People operate our transport robot from a housing across the front of its tray. Distances are ahead of the drive axle, heights from the floor.

Behind it stands the tray's front stop, 370 mm wide, which leans 1.2° and meets the housing 422 mm ahead; it has M4 screws at ±130, 622 high. Below, a sheet floor at 542 mm closes it. That floor has M4 nuts behind the rear wall at ±130, 553 and 622 high, the upper ones for the stop's screws, and under the top at ±165, 440 ahead. Two M8 cable sockets with M12 mounting threads face back at ±170, 553 high.

It holds a start button and an emergency stop (22 mm barrels, the stop head 33 mm across) and two 19 mm buttons, each 37 mm deep with its terminals. Someone standing in front must see and reach them. Stay within 510 mm ahead, 304 mm to either side and 700 mm high. A slap on the stop is 100 N. White, 100 a year.

A hollow white shell, open below, at 100 a year suits vacuum forming: one simple tool, and 5 mm ABS sheet that draws down to about 3 mm. The walls lean in 1.2° to leave the tool, and the back then lies flat on the tray's stop.

The top slopes 22° down to the front, toward the person who stands there. The front bows out to 488 mm, and the back sweeps forward into two round ends, 302 mm from the middle. Top edges are rounded to 6 mm.

The buttons sit in one row near the middle of the slope. The stop is alone at one end, 108 mm from its neighbour, so it is hard to miss or confuse. With 100 N on it, a 60 mm strip of the top, less its 22.3 mm hole, bends to about 29 MPa. ABS yields near 40, so I'd test that.

Screw holes are 5.5 mm for M4, which allows for the scatter of forming. All holes are drilled in a jig.

The part in CadQuery (millimetres):

```python
"""Control bar. X is the robot's left, Y its rear, Z up; the origin is on the floor under the drive axle, so distances ahead are negative."""

import math
import cadquery as cq

WALL = 3
DRAFT = 1.2  # the upright walls lean in, to leave the forming tool
LEAN = math.tan(math.radians(DRAFT))
COVER_HOLE = 5.5
TRIM_T = 2
TRIM_BOTTOM = 540
TRAY_TOP = 650
BAR_Z, BAR_FRONT, BAR_REAR, BAR_FLAT, BAR_END, BAR_END_R = TRIM_BOTTOM + TRIM_T + 0.3, -488, -422, 185, (291, -452), 11
BAR_SLOPE, BAR_EDGE_R, BUTTON_Y, BUTTON_X = 22, 6, -456, (-108, -54, 0, 108)
BUTTON_HOLES = (22.3, 19.2, 19.2, 22.3)
BAR_SCREW = (130, 622)
BAR_FOOT = (130, 553)
BAR_TOP_SCREW = (165, -440)  # x and y of the two screws in the bar's sloping face
BAR_CABLE = (170, 553, 12.3)  # x, z and diameter of the holes for the two cable sockets
SIDES = (1, -1)  # left, right


def both(x, y):
    return [(side * x, y) for side in SIDES]


def bar_back(x, z):
    """A plane on the control bar's flat rear wall, facing the tray's stop."""
    return cq.Plane((x, BAR_REAR - (z - BAR_Z) * LEAN, z), (-1, 0, 0), (0, 1, LEAN))


def bar_plan(inset, z):
    """The control bar's outline: a bowed front, and a back that sweeps forward to two round ends."""
    end = cq.Vector(*BAR_END)
    tangent_radius = lambda along, deep: (along**2 + deep**2 - BAR_END_R**2) / (2 * (deep - BAR_END_R))
    front = cq.Vector(0, BAR_FRONT + tangent_radius(end.x, end.y - BAR_FRONT))
    rear = cq.Vector(BAR_FLAT, BAR_REAR - tangent_radius(end.x - BAR_FLAT, BAR_REAR - end.y))
    a, b = (end + (end - centre).normalized() * (BAR_END_R - inset) for centre in (front, rear))
    tip = end + cq.Vector(BAR_END_R - inset, 0)
    flat, flip = cq.Vector(BAR_FLAT, BAR_REAR - inset), lambda p: cq.Vector(-p.x, p.y)
    return (
        cq.Workplane("XY", origin=(0, 0, z))
        .moveTo(flat.x, flat.y)
        .lineTo(-flat.x, flat.y)
        .tangentArcPoint(flip(b), relative=False)
        .threePointArc(flip(tip), flip(a))
        .threePointArc((0, BAR_FRONT + inset), a)
        .threePointArc(tip, b)
        .tangentArcPoint(flat, relative=False)
        .close()
    )


def bar_face(x, y=BUTTON_Y):
    """A plane on the bar's sloping face, where the buttons sit."""
    slope = math.radians(BAR_SLOPE)
    drop = (BAR_REAR - y) * math.tan(slope)
    return cq.Plane((x, y, TRAY_TOP + 2 - drop), (1, 0, 0), (0, -math.sin(slope), math.cos(slope)))


def bar_body(wall=0, foot=BAR_Z, edge=BAR_EDGE_R):
    above = cq.Workplane(bar_face(0)).workplane(offset=-wall).rect(800, 300).extrude(100)
    return (
        bar_plan(wall + (foot - BAR_Z) * LEAN, foot)
        .extrude(TRAY_TOP + 10 - foot, taper=DRAFT)
        .cut(above)
        .faces(">Z")
        .edges()
        .fillet(edge - wall)
    )


def drill(plane, diameter):
    return cq.Workplane(plane).circle(diameter / 2).extrude(1.5 * WALL, both=True)


BAR_HOLES, BAR_TOP_HOLES, BAR_SOCKETS = both(*BAR_SCREW) + both(*BAR_FOOT), both(*BAR_TOP_SCREW), both(*BAR_CABLE[:2])

room, outside = bar_body(WALL, BAR_Z - 10), bar_body()
bar = outside.cut(room)
for x, d in zip(BUTTON_X, BUTTON_HOLES):
    bar = bar.cut(drill(bar_face(x), d))
for plane in [bar_back(*at) for at in BAR_HOLES] + [bar_face(*at) for at in BAR_TOP_HOLES]:
    bar = bar.cut(drill(plane, COVER_HOLE))
for at in BAR_SOCKETS:
    bar = bar.cut(drill(bar_back(*at), BAR_CABLE[2]))

result = bar
```
